Design the base of a crystal furnace. It carries the chamber and houses the crucible's lift. Datum: pull axis at floor level, x right, y back, in mm.
- Chamber, 550 across, hangs from a deck at z 732: M16 at x ±325 and ±388, y ±38. Its front flanges, 600 wide, y −115 to −70, reach down to z 665.
- Lift stands on z 44: M10 at x ±35, y 49 and 159. Its bevel box stands on z 576 at x 343, y 129, held by M5 at y 115 and 143; the shaft leaves in front at z 598, through a dial on three M5, circle 60.
- Covers, front and back: M8 at x ±264, z 58 and 526.
- Feet M20: x ±305, y −278 and 368. Rear lifting eyes M16: x ±250, y 355.
- Water manifolds, left face x −425: M8 at y 118 and 310, z 310 and 356.
- Hoses leave at the back, x −345, z 260, in a grommet for a hole of 40.
- Cables: gland G1/2 in the right face x 425, at y −112, z 229. At the back, earth screw M6 at x 350, z 160, and a tie bar on M5 at x 320, z 199 and 621.

Load 5 kN, dry room, 20 a year.

The base must hold 5 kN steadily and leave its inside free for the lift. I choose a hollow iron casting: iron damps vibration, and one piece replaces many welded plates. At 20 a year a foam pattern for each casting is cheaper than keeping a lasting one.

- Walls are 18 mm, the floor 20 mm and the deck 26 mm, which gives the M16 threads their length. Ribs 14 mm thick stiffen floor and sides.
- A 570 mm well leaves 10 mm round the chamber.
- In front, the shoulders drop to z 660, so the flanges clear them by 5 mm and the door can swing.
- Hatches of 480 x 440 mm in front and behind give access to the lift. A small one in the deck lies over the bevel box.
- Raised pads carry the lift and the covers, which keeps the milled areas small. Bosses in the floor give the feet 40 mm of thread.

The model, in FreeCAD:

```python
"""Base."""

import math
import FreeCAD as App
import Part
from FreeCAD import Vector

RIGHT, BACK, UP = Vector(1, 0, 0), Vector(0, 1, 0), Vector(0, 0, 1)
LEFT, FRONT, DOWN = Vector(-1, 0, 0), Vector(0, -1, 0), Vector(0, 0, -1)
BOTH = (-1, 1)


def grid(us, vs):
    return [(u, v) for u in us for v in vs]


def polar(r, angle):
    return r * math.cos(math.radians(angle)), r * math.sin(math.radians(angle))


def bolt_circle(d, count, start=0.0):
    return [polar(d / 2, start + 360 * k / count) for k in range(count)]


def about(middle, half):
    return middle - half, middle + half


def level(points, z):
    return [(x, y, z) for x, y in points]


CLEAR = {4: 4.5, 5: 5.5, 6: 6.6, 8: 9, 10: 11, 12: 13.5, 16: 17.5}
PITCH = {3: 0.5, 4: 0.7, 5: 0.8, 6: 1, 8: 1.25, 10: 1.5, 12: 1.75, 16: 2, 20: 2.5}
G12 = (20.96, 1.814)
DRILL_POINT = math.tan(math.radians(20))
BASE_X, BASE_FRONT = 425, -310
BASE_BACK, BASE_WALL, DECK_T = 400, 18, 26
BASE_BOTTOM, BASE_FLOOR, SHOULDER, DECK, STEP_Y = 16, 36, 660, 732, -92
SCOOP_X, SCOOP_Y, SCOOP_Z = 215, -150, 608
WELL_R = 285
FEET = grid(about(0, 305), (BASE_FRONT + 32, BASE_BACK - 32))
COVER_W = 564
COVER_H = 544
COVER_Z = 298
COVER_PAD = 8
COVER_KNOBS = grid(about(0, 264), about(-6, 234))
HATCH_X, HATCH_Z = 240, (80, 520)
RIB_YS, RIB_T, RIB_H = (0, 220), 14, 40
DECK_HATCH = (84, 76)
DECK_SCREWS = grid(about(0, 50), about(0, 46))
HOSE_HOLE, HOSE_HOLE_AT, BASE_EARTH = 40, (-345, 260), (350, 160)
LIFT_WHEEL_X = 343
LIFT_WHEEL_Z = 598
DIAL_SCREWS = bolt_circle(60, 3, 90)
JACK_Y = 104
WORM_OFFSET = 25
WORM_Y = JACK_Y + WORM_OFFSET
LIFT_PAD = 44
LIFT_PAD_SIZE = (240, 160)
SHELF_T = 14
LIFT_FOOT_SCREWS = grid(about(0, 35), about(0, 55))
BEVEL_HALF = 22
BEVEL_SCREWS = about(0, 14)
SHELF_Z = LIFT_WHEEL_Z - BEVEL_HALF
SPLIT_Y = -95
BODY_FLANGE_T = 25
DOOR_FLANGE_T = 20
FLANGE_W = 600
BODY_Y, DOOR_Y = SPLIT_Y + BODY_FLANGE_T, SPLIT_Y - DOOR_FLANGE_T
LUG_EYE = (388, -38)
LUG_HOLES = grid((325, LUG_EYE[0]), about(0, -LUG_EYE[1]))
REAR_EYES = grid(about(0, 250), (355,))
MANIFOLD_Y = 60
MANIFOLD_SCREWS, MANIFOLD_DROP = (58, 250), 20
SUPPLY_Z = 290
RETURN_Z = 376
CONTROL_AT = Vector(560, -272, 0)
SIDE_GLAND_AT = (160, 229)
TIE_BAR_SCREWS = grid(about(0, 211), (0,))
BASE_BAR = (320, BASE_BACK, 410)


def block(xs, ys, zs, r=0.0, along=UP):
    """A box between the given limits, its edges that run along rounded by r."""
    (x0, x1), (y0, y1), (z0, z1) = sorted(xs), sorted(ys), sorted(zs)
    box = Part.makeBox(x1 - x0, y1 - y0, z1 - z0, Vector(x0, y0, z0))
    if r:
        edges = [e for e in box.Edges
                 if (e.Vertexes[1].Point - e.Vertexes[0].Point).cross(along).Length < 1e-6]
        box = box.makeFillet(r, edges)
    return box


def slab(size, zs, r=0.0, at=(0, 0)):
    return block(about(at[0], size[0] / 2), about(at[1], size[1] / 2), zs, r)


def boss(d, length, points, along=UP):
    return [Part.makeCylinder(d / 2, length, Vector(*p), along) for p in points]


def blind(d, depth, point, along=UP):
    """A hole that ends in the drill's point."""
    hole = Part.makeCylinder(d / 2, depth, point, along)
    return hole.fuse(Part.makeCone(d / 2, 0, DRILL_POINT * d / 2, point + along * depth, along))


def core_of(size):
    return round(size - PITCH[size] + 0.01, 1)


def tap_hole(size, depth, points, along=UP):
    """A blind tapped hole; its core runs three pitches further."""
    return [blind(core_of(size), depth + 3 * PITCH[size], Vector(*p), along).fuse(
                Part.makeCylinder(size / 2, depth, Vector(*p), along))
            for p in points]


def base_casting():
    inner_x, inner_y = about(0, BASE_X - BASE_WALL), (BASE_FRONT + BASE_WALL, BASE_BACK - BASE_WALL)
    outline = [(BASE_FRONT, BASE_BOTTOM), (BASE_BACK, BASE_BOTTOM), (BASE_BACK, DECK),
               (STEP_Y, DECK), (STEP_Y, SHOULDER), (BASE_FRONT, SHOULDER)]
    points = [Vector(-BASE_X, y, z) for y, z in outline]
    base = Part.Face(Part.makePolygon(points + points[:1])).extrude(Vector(2 * BASE_X, 0, 0))
    base = base.makeFillet(5, [e for e in base.Edges if e.CenterOfMass.z > BASE_BOTTOM + 1])

    scoop = block(about(0, SCOOP_X), (BASE_FRONT - 80, SCOOP_Y), (SCOOP_Z, DECK), 50)
    scoop = scoop.makeFillet(12, [e for e in scoop.Edges if e.CenterOfMass.z < SCOOP_Z + 1])
    cuts = [scoop, block(about(0, FLANGE_W / 2 + 4), (DOOR_Y, BODY_Y + 4), (SHOULDER, DECK))]

    # the room inside follows the scoop, the shoulders and the deck
    cuts.append(block(inner_x, inner_y, (BASE_FLOOR, SCOOP_Z - BASE_WALL), 15))
    cuts.append(block(inner_x, (SCOOP_Y + BASE_WALL, inner_y[1]), (BASE_FLOOR, SHOULDER - BASE_WALL), 15))
    for side in BOTH:
        cuts.append(block((side * (SCOOP_X + BASE_WALL), side * inner_x[1]), inner_y,
                          (BASE_FLOOR, SHOULDER - BASE_WALL), 15))
    cuts.append(block(inner_x, (BODY_Y + 4 + BASE_WALL, inner_y[1]), (BASE_FLOOR, DECK - DECK_T), 15))

    well_y = BODY_Y + 4
    well_x = math.sqrt(WELL_R ** 2 - well_y ** 2)
    left, right = Vector(-well_x, well_y, SCOOP_Z), Vector(well_x, well_y, SCOOP_Z)
    arc = Part.Arc(left, Vector(0, WELL_R, SCOOP_Z), right).toShape()
    well = Part.Face(Part.Wire([arc, Part.makeLine(right, left)]))
    cuts.append(well.extrude(Vector(0, 0, DECK)))
    for tool in cuts:
        base = base.cut(tool)
    base = base.removeSplitter()

    # cover pads with their hatches
    added, hatches = [], []
    for y, out in ((BASE_FRONT, -1), (BASE_BACK, 1)):
        added.append(block(about(0, COVER_W / 2 + 2), (y, y + out * COVER_PAD),
                           about(COVER_Z + 2, COVER_H / 2 + 6), 10, BACK))
        hatches.append(block(about(0, HATCH_X), (y - out * BASE_WALL, y + out * COVER_PAD),
                             HATCH_Z, 30, BACK))

    # ribs under the chamber; seats of the lift, its bevel box and the feet
    for y in RIB_YS:
        added.append(block(inner_x, about(y, RIB_T / 2), (BASE_FLOOR, BASE_FLOOR + RIB_H)))
        for side in BOTH:
            added.append(block((side * (inner_x[1] - RIB_H), side * inner_x[1]), about(y, RIB_T / 2),
                               (BASE_FLOOR, DECK - DECK_T)))
    added.append(slab(LIFT_PAD_SIZE, (BASE_FLOOR, LIFT_PAD), 10, (0, JACK_Y)))
    added.append(block((LIFT_WHEEL_X - 28, inner_x[1] + 8), about(WORM_Y, 32), (SHELF_Z - SHELF_T, SHELF_Z), 6))
    hatches.append(slab(DECK_HATCH, (DECK - DECK_T, DECK), 12, (LIFT_WHEEL_X, WORM_Y)))
    added += boss(56, 20, level(FEET, BASE_FLOOR))
    return base.fuse(added).cut(hatches).removeSplitter()


def base_holes():
    """Plain holes (diameter, depth, mouths, way), through threads and blind threads."""
    plain = [(CLEAR[5], SHELF_T, [(LIFT_WHEEL_X, WORM_Y + y, SHELF_Z) for y in BEVEL_SCREWS], DOWN),
             (25, BASE_WALL, [(LIFT_WHEEL_X, BASE_FRONT, LIFT_WHEEL_Z)], BACK),
             (HOSE_HOLE, BASE_WALL, [(HOSE_HOLE_AT[0], BASE_BACK, HOSE_HOLE_AT[1])], FRONT)]
    right_through = [(20, BASE_FLOOR + 20 - BASE_BOTTOM, level(FEET, BASE_BOTTOM), UP),
                     (16, DECK_T, [(side * x, y, DECK) for side in BOTH for x, y in LUG_HOLES] + level(REAR_EYES, DECK), DOWN),
                     (8, BASE_WALL, SUPPLY_POSTS + RETURN_POSTS, RIGHT),
                     (6, BASE_WALL, [(BASE_EARTH[0], BASE_BACK, BASE_EARTH[1])], FRONT),
                     (5, BASE_WALL, [(BASE_BAR[0] + x, BASE_BAR[1], BASE_BAR[2] + z) for z, x in TIE_BAR_SCREWS], FRONT),
                     (G12[0], BASE_WALL, [BASE_GLAND], LEFT)]
    part_way = [(8, 17, [(x, BASE_FRONT - COVER_PAD, COVER_Z + z) for x, z in COVER_KNOBS], BACK),
                (8, 17, [(x, BASE_BACK + COVER_PAD, COVER_Z + z) for x, z in COVER_KNOBS], FRONT),
                (10, 18, [(x, JACK_Y + y, LIFT_PAD) for x, y in LIFT_FOOT_SCREWS], DOWN),
                (5, 13, [(LIFT_WHEEL_X + x, BASE_FRONT, LIFT_WHEEL_Z + z) for x, z in DIAL_SCREWS], BACK),
                (5, 11, [(LIFT_WHEEL_X + x, WORM_Y + y, DECK) for x, y in DECK_SCREWS], DOWN)]
    return plain, right_through, part_way


BASE_GLAND = (BASE_X, CONTROL_AT.y + SIDE_GLAND_AT[0], SIDE_GLAND_AT[1])
SUPPLY_POSTS, RETURN_POSTS = ([(-BASE_X, MANIFOLD_Y + y, z) for y in MANIFOLD_SCREWS]
                              for z in (SUPPLY_Z + MANIFOLD_DROP, RETURN_Z - MANIFOLD_DROP))

plain, right_through, part_way = base_holes()
holes = []
for hole in plain + right_through:
    holes += boss(*hole)
for hole in part_way:
    holes += tap_hole(*hole)

result = base_casting().cut(holes).removeSplitter()
Part.show(result)
```
